Design the body of a motorized DN500 PN10 butterfly valve for chambers that flood; clean water up to 50 °C, 400 a year. Millimetres from the bore's centre, x along the pipe, z up:

- Pipe: EN 1092-2 flanges, 229 face to face.
- Disc: its edge is part of a 240 radius sphere round the bore's centre and seals at x=48, 235 from the pipe's axis. Its 50 stem stands at y=-3, its hubs end at z=±223.
- Two flanged stem bushes, 60 across, 90 long.
- Rubber seat: T-section, root 498 across and 16 wide, web 10. Its retainer, 532 across, sits at x=96.5 on twelve M8 on 512.
- Packing 66 across, 58 deep with its washer; gland bolts M10 at x=±48.
- Yoke at z=401: 130 bore, four M14 on 165.
- Foot at z=-348: 70 spigot with a 73 × 3.55 O-ring round it, four M10 on 100. On the spigot lies the stem's thrust ring, 68 across and 10 thick.

Loads: 15 bar shell test. The 11 bar seat test puts 96 kN on each bush, either way along the pipe. Hand operation can twist the top with 4,900 N m.

The body is a pressure vessel that also keeps bearings, packing and drive in line. I choose ductile iron, sand cast: barrel, flanges and hubs come in one piece, and 400 a year pays for a pattern. Joints and bores are machined.

The barrel's wall is 14 mm, so the shell test stresses it to 1.5 × 250 / 14 = 27 MPa. One 60 mm bore on the stem's axis takes both bushes. Bosses stand 8 mm into the waterway, so the bushes start at z = ±242 mm, about 20 mm from the disc's hubs. Starting at the bore's wall would lengthen the bent part of the stem.

Just behind the seat the waterway narrows to 480 mm and backs the lip against pressure from the front. A 3 mm step hooks inside the seat's root, so the disc can't drag it inward. The seat's bed is open toward the flange face, so the seat changes with the disc in place.

Ribs along and across the pipe stiffen the 110 mm neck under the drive.

The yoke is held by four M20 on the 165 circle, not the brief's M14. Four M14 of class 8.8, tightened to 50 kN each, would hold 4 × 50 × 0.15 × 0.0825 = 2.5 kN m by friction, about half of the 4.9 kN m from hand operation; beyond that the yoke would slip round until the bolts bear on their holes, by up to 2°. So the 22 mm plate has M20 threads right through, for M20 × 45 bolts of class 8.8: at 110 kN each they hold 4 × 110 × 0.15 × 0.0825 = 5.4 kN m. I ask the yoke's designer for four 22 mm holes to suit.

The model, in build123d:

```python
"""Body. Origin: the middle of the bore. It is slung by shackles in the upper flange holes."""

from math import cos, radians, sin
from build123d import *

ECCENTRIC = 3  # pipe axis beside the stem
FACE = 114.5  # half of 229 between the faces, EN 558 series 13
FLANGE_R, FLANGE_FRONT, FLANGE_BACK, RAISED_R = 335, 110.5, 84.5, 291  # EN 1092-2 DN500 PN10
PIPE_BOLT_R, PIPE_BOLTS = 310, 20
SERRATIONS, SERRATION = (273, 279, 285), 0.8  # V-grooves in the raised faces: radii, depth
BORE_R, BARREL_R, SADDLE_R, SADDLE_W = 250, 264, 277, 180
THROAT_R, SEAT_BED_R, SEAT_HOOK_R = 240, 249, 244
SEAT_X, SEAT_WEB, THROAT_FROM, THROAT_X = 48, 10, 18, 34
SEAT_ROOT = 16
RETAINER_R = 266
RETAINER_BACK = 96.5
RETAINER_SCREW_R = 256
BUSH_D, BUSH_FROM, BUSH_BOSS_R = 60, 242, 42
BUSH_L = 90
BUSH_FLANGE = 4
BUSH_END = BUSH_FROM + BUSH_L
NECK_R, RIB, TOP_R, TOP_UNDER, BODY_TOP = 55, 14, 105, 379, 401
F16_BOLT_R, F16_SPIGOT, SPIGOT_PLAY = 82.5, 130, 0.1  # ISO 5211 F16
BOX_D, BOX_FLOOR, BOX_MOUTH = 66, BUSH_END - BUSH_FLANGE, 404  # stuffing box
GLAND_BOLT_X = 48
LOWER_HUB_R, BODY_FOOT, FOOT_SEAL = 62, -348, (79.6, 2.7)  # the O-ring's recess: across, deep
THRUST_ROOM = 70
THRUST_FLOOR = -BOX_FLOOR
PITCH = {2: 0.4, 2.5: 0.45, 3: 0.5, 4: 0.7, 5: 0.8, 6: 1, 8: 1.25, 10: 1.5, 12: 1.75, 20: 2.5}  # ISO 261
LEAD_IN = 1.5  # chamfer of a bore that takes a seal
ACROSS = {"X": Plane.YZ, "Y": Plane.ZX, "Z": Plane.XY}  # places across an axis are (y, z), (z, x), (x, y)
THROUGH = {"X": Plane.XY, "Y": Plane.YZ, "Z": Plane.ZX}  # half sections are (along, radius)


def polar(r, angle):
    return r * cos(radians(angle)), r * sin(radians(angle))


def circle_of(r, count, start=0, centre=(0, 0)):
    return [(centre[0] + u, centre[1] + v) for u, v in (polar(r, start + 360 * k / count) for k in range(count))]


def seat(way, level, at=(0, 0), turn=0):
    """A place on the face that lies at level on an axis and looks that way."""
    return ACROSS[way[1]].location * Location((*at, level), (180 * (way[0] == "-"), 0, turn))


def seats(way, level, places, turn=0):
    return [seat(way, level, at, turn) for at in places]


RETAINER_SCREWS = circle_of(RETAINER_SCREW_R, 12, 15)
F16_BOLTS = circle_of(F16_BOLT_R, 4, 45)
GLAND_BOLTS = circle_of(GLAND_BOLT_X, 2)
FOOT_BOLTS = circle_of(50, 4, 45)
AT_STEM = Pos(0, -ECCENTRIC)
PIPE_HOLES = [(28, FLANGE_FRONT - FLANGE_BACK, seats(way, level, circle_of(PIPE_BOLT_R, PIPE_BOLTS, 180 / PIPE_BOLTS))) for way, level in (("+X", FLANGE_FRONT), ("-X", -FLANGE_FRONT))]  # EN 1092-2
TOP_TAPS = 20, BODY_TOP - TOP_UNDER, AT_STEM * seats("+Z", BODY_TOP, F16_BOLTS)  # M20 right through: their friction holds the yoke against hand operation
RETAINER_TAPS = 8, 17, seats("+X", RETAINER_BACK, RETAINER_SCREWS)
GLAND_TAPS = 10, 26, AT_STEM * seats("+Z", BOX_MOUTH, GLAND_BOLTS)
FOOT_TAPS = 10, 19, AT_STEM * seats("-Z", BODY_FOOT, FOOT_BOLTS)


def outline(points):
    """A closed sketch; a third number rounds that corner."""
    with BuildSketch() as sketch:
        Polygon(*[point[:2] for point in points], align=None)
        for u, v, r in (point for point in points if len(point) == 3):
            fillet(sketch.vertices().sort_by_distance((u, v, 0))[0], r)
    return sketch.sketch


def turned(points, axis="Z", at=(0, 0), mode=Mode.ADD):
    """Revolves a half section of (along, radius) points."""
    centre = ACROSS[axis].from_local_coords(at)
    revolve(Pos(centre) * (THROUGH[axis] * outline(points)), Axis(centre, ACROSS[axis].z_dir), mode=mode)


def slab(sketch, start, end, axis="Z", mode=Mode.ADD, taper=0):
    """Extrudes a sketch along an axis from one level to another."""
    extrude(ACROSS[axis].offset(start) * sketch, abs(end - start), dir=ACROSS[axis].z_dir * (1 if end > start else -1), taper=taper, mode=mode)


def discs(d, places=((0, 0),)):
    with BuildSketch() as sketch:
        with Locations(*places):
            Circle(d / 2)
    return sketch.sketch


def panel(w, h, r=0, places=((0, 0),), turn=0):
    with BuildSketch() as sketch:
        with Locations(*places):
            RectangleRounded(w, h, r, rotation=turn) if r else Rectangle(w, h, rotation=turn)
    return sketch.sketch


def creases(part, inside=True):
    """The sharp inside corners of a shape, or else its sharp outside edges."""
    sides = {}
    for face in part.faces():
        for edge in face.edges():
            sides.setdefault(edge, []).append((face.normal_at(edge @ 0.5), edge % 0.5))
    return ShapeList(edge for edge, ((a, way), *other) in sides.items() for b, _ in other if a.cross(b).dot(way) * (-1 if inside else 1) > 0.2)


def boss(d, start, end, axis="Z", places=((0, 0),)):
    slab(discs(d, places), start, end, axis)


def bore(d, start, end, axis="Z", places=((0, 0),)):
    slab(discs(d, places), start, end, axis, Mode.SUBTRACT)


def sink(points, places):
    """Takes a turned tool's shape out at each place."""
    with BuildPart() as tool:
        turned(points)
    add([place * tool.part for place in places], mode=Mode.SUBTRACT)


def pierce(d, depth, places):
    """Holes through a wall of that depth, or with a flat floor."""
    sink([(0, 0), (0, d / 2), (-depth, d / 2), (-depth, 0)], places)


def lead_in(d, size, places):
    sink([(0, 0), (0, d / 2 + size), (-size, d / 2), (-size, 0)], places)


def tap(d, depth, places):
    """Blind coarse threads, drilled three pitches deeper."""
    core, floor = (d - PITCH[d]) / 2, -depth - 3 * PITCH[d]
    sink([(0, 0), (0, d / 2), (-depth, d / 2), (-depth, core), (floor, core), (floor - 0.6 * core, 0)], places)


def body_outside():
    stem = [(0, -ECCENTRIC)]
    side = [(60, BARREL_R, 8), (68, BARREL_R + 7, 8), (FLANGE_BACK, BARREL_R + 8), (FLANGE_BACK, FLANGE_R - 1.5), (FLANGE_BACK + 1.5, FLANGE_R),
            (FLANGE_FRONT - 1.5, FLANGE_R), (FLANGE_FRONT, FLANGE_R - 1.5), (FLANGE_FRONT, RAISED_R + 2), (FACE, RAISED_R), (FACE, 0)]
    with BuildPart() as saddle:
        boss(2 * SADDLE_R, -FLANGE_FRONT, FLANGE_FRONT, "X")
        slab(panel(4 * FACE, SADDLE_W, places=stem), BORE_R - 5, SADDLE_R + 5, taper=25, mode=Mode.INTERSECT)
        fillet(creases(saddle, False).filter_by(Axis.X).sort_by(Axis.Z)[-2:], 6)
    with BuildPart() as neck:  # with ribs across the pipe, and along it to the flanges
        loft([Pos(0, -ECCENTRIC, z) * panel(RIB, 2 * reach, RIB / 2 - 1) for z, reach in ((225, 120), (TOP_UNDER, 88))])
        boss(2 * NECK_R, 225, TOP_UNDER, places=stem)
        slab(panel(RIB, 90, 5, [(-ECCENTRIC, 278)]), -FLANGE_BACK, FLANGE_BACK, "X")
        fillet(creases(neck), 5)
    with BuildPart() as body:
        turned(side + [(-x, *rest) for x, *rest in side[::-1]], "X")
        add(saddle.part)
        fillet(creases(body).filter_by_position(Axis.X, 1 - FLANGE_BACK, FLANGE_BACK - 1), 6)
        fillet(creases(body).filter_by_position(Axis.X, 1 - FLANGE_FRONT, FLANGE_FRONT - 1), 5)
        boss(2 * LOWER_HUB_R, BODY_FOOT, 0, places=stem)
        fillet(creases(body), 5)
        add(neck.part)
        turned([(TOP_UNDER, 0), (TOP_UNDER, TOP_R, 3), (BODY_TOP, TOP_R), (BODY_TOP, 0)], at=stem[0])
        fillet(creases(body), 4)
        # flow arrow
        arrow = [(4.5, -36), (12, -36), (0, -57), (-12, -36), (-4.5, -36)]
        slab(outline(arrow + [(-z, -x) for z, x in arrow]), 0.5 - BARREL_R, -BARREL_R - 2, "Y", taper=45)
    return body.part


def bush_bosses():
    """Inside the bore, they carry the bushes close to the disc's hubs.."""
    with BuildPart() as bosses:
        for way in (1, -1):
            turned([(way * BUSH_FROM, 0), (way * BUSH_FROM, BUSH_BOSS_R, 10), (way * (BORE_R + 2), BUSH_BOSS_R + 24), (way * (BORE_R + 2), 0)], at=(0, -ECCENTRIC))
    return bosses.part


stem, web, root = [(0, -ECCENTRIC)], SEAT_X - SEAT_WEB / 2, SEAT_X - SEAT_ROOT / 2
with BuildPart() as body:
    add(body_outside())
    boss(F16_SPIGOT - SPIGOT_PLAY, BODY_TOP, BOX_MOUTH, places=stem)
    turned([(-FACE, 0), (-FACE, BORE_R), (THROAT_FROM, BORE_R, 10), (THROAT_X, THROAT_R), (web, THROAT_R), (web, 0)], "X", mode=Mode.SUBTRACT)  # waterway
    add(bush_bosses())
    # the seat's bed and the retainer's recess
    turned([(web, 0), (web, SEAT_HOOK_R), (root, SEAT_HOOK_R), (root, SEAT_BED_R), (RETAINER_BACK - 2, SEAT_BED_R),
            (RETAINER_BACK, SEAT_BED_R + 0.7), (RETAINER_BACK, RETAINER_R + 0.5), (FACE, RETAINER_R + 0.5), (FACE, 0)], "X", mode=Mode.SUBTRACT)
    for r in SERRATIONS:
        sink([(0, r - SERRATION), (-SERRATION, r), (0, r + SERRATION)], [seat("+X", FACE), seat("-X", -FACE)])
    bore(BUSH_D, BODY_FOOT, BOX_MOUTH, places=stem)
    bore(BOX_D, BOX_FLOOR, BOX_MOUTH, places=stem)
    lead_in(BOX_D, LEAD_IN, [AT_STEM * seat("+Z", BOX_MOUTH)])
    bore(THRUST_ROOM, BODY_FOOT, THRUST_FLOOR, places=stem)
    lead_in(BUSH_D, 0.5, AT_STEM * [seat("+Z", BOX_FLOOR), seat("-Z", THRUST_FLOOR)])
    pierce(*FOOT_SEAL, [AT_STEM * seat("-Z", BODY_FOOT)])
    for holes in (*PIPE_HOLES, TOP_TAPS):
        pierce(*holes)
    for holes in (RETAINER_TAPS, GLAND_TAPS, FOOT_TAPS):
        tap(*holes)

result = body.part
```
